Two pairs of inner scissor arms on a reach truck must each act as one stiff frame. The cross-pieces that join the arms are yours: one in the rear pair, two in the front pair, 900 a year.

The arms' inner faces are 464 apart. Along an arm, measured from its centre pin, pin heads need the first 40 and everything beyond 340 to stay free. The rear pair's cross-piece goes above the centre pin and starts no nearer to it than 125, as lower down the folded arms lie too close to the carriage. Across the arm, measured forward from its centreline, it has from 25 to 43: behind that is the carriage when the scissor folds, and beyond it the arm's edge ends.

The load can stand 290 to one side of the scissor's middle. With 1,450 kg on the forks this racks the pair with 4.1 kN·m. Indoor use.

Racking tries to push one arm along past the other, so the tie has to be deep along the arm and may be thin across it. A flat bar of 190 x 16 mm suits both, and it fits the room of 215 x 18 mm in the rear pair.

If one tie took the whole moment, bending in its own plane would be 4.1 kN·m / (16 × 190² / 6 mm³) = 43 MPa. S355 is ample; the depth is there for stiffness and for a 190 mm long weld at each arm. It also leaves the pin heads free.

The bar is sawn square to 464 mm, welded between the arms and painted. It has no holes, so one piece serves all three places.

The part in CadQuery (millimetres):

```python
"""Arm tie. x runs across the arm, y along it, z from one arm's inner face to the other's; the origin is the middle of the bar's end, not the arm's centre pin."""

import cadquery as cq

INNER_Y = 232
TIE_W = 190

w = 16
h = TIE_W
length = 2 * INNER_Y

result = cq.Workplane("XY").rect(w, h).extrude(length)
```
